A small water tank in a cleaning robot needs its lid. It has to be tight for life; nobody opens it again.

Datum: one corner of the tank's outline, at the rim. The tank is polypropylene, 63.5 × 37.3 mm outside, with 4 mm corners and 1.5 mm walls. The robot's ABS shell lies 1.7 mm above the rim. A standpipe at (20.5, 21.8) ends 3.3 mm below the rim and must stay open.

Air has to get in and out as the tank empties and fills, through a round membrane on a polypropylene backing, 7 mm across and 0.3 thick, which fixes to the inside at (53.5, 10).

If the filling pump fails to stop, the pressure rises to 10 kPa before a relief valve opens. The robot is tipped and carried with water inside. 300,000 a year.

A joint that is never opened is best welded, and polypropylene welds only to its own kind. So the lid is injection moulded in PP, like the tank and the membrane's backing.

It is a flat plate with the tank's outline, 1.6 mm thick, which leaves 0.1 mm under the shell. At 10 kPa the water pushes up with 0.01 × 60.5 × 34.3 = 21 N. Spanning the narrow way, the plate sees about 3.4 MPa and would bow some 0.4 mm. It meets the shell first, and the shell then helps to carry it, which spares the weld.

Hot-plate welding, the common way for PP tanks, melts away about 0.5 mm on each side. A flat underside that lay on the rim at the finished height would have nothing to spare for it. So a ridge 0.5 mm high runs all round underneath, as wide as the tank's wall, and the tank's designer is asked for a rim 0.5 mm higher. Both melt away, and the plate ends up at its height, 0.1 mm under the shell.

A rib 1.1 mm thick and 2 mm deep runs round inside the walls, 1.5 mm off them, and stiffens the lid. Close to the wall, the hot plate would melt its root, and the bead that the weld squeezes out would be in its way. So the welding machine's fixtures centre the lid, not the rib, and the hot plate is hollowed to clear it, as it hangs 1.5 mm lower than the ridge. It stays 2.4 mm away from the membrane, and farther from the standpipe.

Air passes through a single 1 mm hole over the membrane, which holds the water back when the robot is tipped. Alone, this hole could be shut from above: the 0.1 mm under the shell is less than the mouldings vary by, and the lid also bows upward. So a groove 1.5 mm wide and 0.5 mm deep leads from the hole across the top face to the nearest long edge, 10 mm away, and stays open when the lid touches the shell. The 1.1 mm of plate left under it sees about 3.4 × (1.6 / 1.1)² = 7 MPa at 10 kPa, which PP bears easily.

The model, in CadQuery:

```python
"""Tank lid, drawn where it sits in the robot, top up: the datum corner is at (41.5, 26.2, 73.3)."""

import cadquery as cq

CEILING = 75
TANK = (41.5, 105, 26.2, 63.5)
TANK_TOP = 73.3
BREATHER = (TANK[1] - 10, TANK[2] + 10)


def slab(z0, z1, r, grow=0):
    """The tank's outline with rounded corners, grown all round and extruded from z0 to z1."""
    x0, x1, y0, y1 = TANK
    return (
        cq.Workplane("XY", origin=((x0 + x1) / 2, (y0 + y1) / 2, z0))
        .rect(x1 - x0 + 2 * grow, y1 - y0 + 2 * grow)
        .extrude(z1 - z0)
        .edges("|Z")
        .fillet(r + grow)
    )


lid = slab(TANK_TOP, CEILING - 0.1, 4)

# melts away as the lid is welded to the rim
weld = slab(TANK_TOP, TANK_TOP - 0.5, 4).cut(slab(TANK_TOP, TANK_TOP - 0.5, 4, -1.5))

# stiffens the lid, clear of the weld
rib = slab(TANK_TOP, TANK_TOP - 2, 5, -3).cut(slab(TANK_TOP, TANK_TOP - 2, 5, -4.1))

x, y = BREATHER
breather = cq.Workplane("XY", origin=(x, y, TANK_TOP)).circle(1 / 2).extrude(CEILING - TANK_TOP)

# lets the air out when the lid touches the shell
groove = cq.Workplane("XY", origin=(x - 0.75, TANK[2] - 1, CEILING - 0.6)).box(
    1.5, y + 0.75 - (TANK[2] - 1), 0.6, centered=False
)

result = lid.union(weld).union(rib).cut(breather).cut(groove)
```
